Between the two wheels on the left of a tracked pool robot is a gap that catches twigs and fingers. Design its cover.

Measure outward from the robot's middle, forward from the rear axle, and up from the floor. The rear wheel's axis is at 0 forward, 57 up, radius 51; the front wheel's at 260 forward, 51 up, radius 45. A track runs round both, with its inner face on those radii. A guide rib inside the track, 5 mm high, takes the space from 122 to 127 mm out and must stay free.

The chassis offers two posts, 8 mm across, which end 109.5 mm out, at 73 and 193 forward, both 59 up. Each has a 2.8 mm pilot hole. The cover may stand up to 150 mm out. If the robot is laid on this side full of water, the cover may carry all 130 N. It sees sun and chlorine. One per robot, 40,000 a year.

It shows and lies in the sun, so it is an ASA moulding with a wall of 2.2 mm.

Its rim starts 128.5 mm out, which clears the track's guide rib by 1.5 mm. The edge keeps 1.5 mm inside the track's inner face, and the ends are cut round with 1.3 to 1.4 mm to each wheel, so nothing rubs and little gets in.

The face is crowned by up to 2 mm and is highest at 145 mm out. Two tubes, 12.4 mm across at the face, run from it to the posts. A load on the face goes straight down these tubes into the chassis. Each tube has an 8.4 mm bore for the screw's head, with a 3 mm seat at its end, so short screws do and their heads lie deep. All of it draws in one direction, without slides.

The model, in CadQuery:

```python
"""Left side plate."""

import math
import cadquery as cq

WALL = 2.5
DRAFT = 0.011
ROOT = WALL / 2
RIB_ROOT = 0.8
CLEAR = 3.9
WHEELBASE = 260
REAR_R, FRONT_R = 51, 45  # wheels, under the track
BAND = 3
LUG = 3
REAR_AXLE, FRONT_AXLE = (0, REAR_R + BAND + LUG), (WHEELBASE, FRONT_R + BAND + LUG)
PLATE_FACE, PLATE_SCREWS = 145, [(73, 59), (193, 59)]
PLATE_INSET = 1.5  # of the side plates' edge, inside the outline round the wheels
POST_X = 109.5  # top of the posts under the side plates


def polar(r, angle, centre=(0, 0)):
    return (centre[0] + r * math.cos(math.radians(angle)), centre[1] + r * math.sin(math.radians(angle)))


def side_pin(centre, d, x0, x1, draft):
    """A round boss or core pin along x, d across at x0 and narrowing by draft toward x1."""
    base = cq.Plane(origin=(x0, *centre), xDir=(0, 1, 0), normal=(math.copysign(1, x1 - x0), 0, 0))
    length = abs(x1 - x0)
    return cq.Solid.makeCone(d / 2, d / 2 - draft * length, length).moved(cq.Location(base))


def loop(x, grow):
    """The outline round both wheels, grown all round."""
    slope = math.degrees(math.atan2(REAR_R - FRONT_R, WHEELBASE))  # of the line through both; the upper run slopes twice as much
    top = 90 - 2 * slope
    rear = [polar(REAR_R + grow, a, REAR_AXLE) for a in (top, 180, 270)]
    front = [polar(FRONT_R + grow, a, FRONT_AXLE) for a in (270, 0, top)]
    return (
        cq.Workplane("YZ", origin=(x, 0, 0))
        .moveTo(*rear[0])
        .threePointArc(rear[1], rear[2])
        .lineTo(*front[0])
        .threePointArc(front[1], front[2])
        .close()
        .val()
    )


def plate_body(depth=0):
    """The right side plate as one solid: crowned, and bevelled toward both wheels."""
    face = PLATE_FACE - depth
    outline = cq.Solid.makeLoft(
        [
            loop(128.5 - depth, -PLATE_INSET - depth + DRAFT * depth),
            loop(PLATE_FACE + 1, -PLATE_INSET - 0.2 - depth),
        ],
        True,
    )
    crown = (
        cq.Workplane("XZ")
        .moveTo(100, 0)
        .lineTo(face - 2.4, 0)
        .bezier([(face + 2.4, 55), (face - 2.4, 110)], includeCurrent=True)
        .lineTo(100, 110)
        .close()
        .extrude(-WHEELBASE)
    )
    plan = (
        cq.Workplane("XY")
        .polyline([(120, 24 + depth), (150, 24.4 + depth), (150, 240.6 - depth), (120, 241 - depth)])
        .close()
        .extrude(110)
    )
    body = cq.Workplane(obj=outline).intersect(crown).intersect(plan)
    for axle, r in ((REAR_AXLE, REAR_R), (FRONT_AXLE, FRONT_R)):
        body = body.cut(side_pin(axle, 2 * (r - 4), face - 7.6 - depth * 0.15, PLATE_FACE + 2, -1.7))
        body = body.cut(side_pin(axle, 2 * (r + 1.2 + depth), 120, PLATE_FACE + 2, -DRAFT))
    return body


def side_plate():
    # all edges but those round the open back
    room = plate_body(2.2).edges("not <X").fillet(ROOT)
    plate = plate_body().cut(room)
    for at in PLATE_SCREWS:
        plate = plate.union(side_pin(at, 12.4, PLATE_FACE - 1, POST_X, DRAFT))
    # the roots of the posts
    plate = plate.edges(
        cq.selectors.BoxSelector((PLATE_FACE - 5, 64, 50), (PLATE_FACE - 1, 202, 68), boundingbox=True)
    ).fillet(RIB_ROOT)
    for at in PLATE_SCREWS:
        plate = plate.cut(side_pin(at, 8.4, PLATE_FACE + 1, POST_X + 3, DRAFT))
    holes = cq.Workplane("YZ", origin=(POST_X - 1, 0, 0)).pushPoints(PLATE_SCREWS).circle(CLEAR / 2).extrude(5)
    return plate.cut(holes)


result = side_plate().mirror("YZ")
```
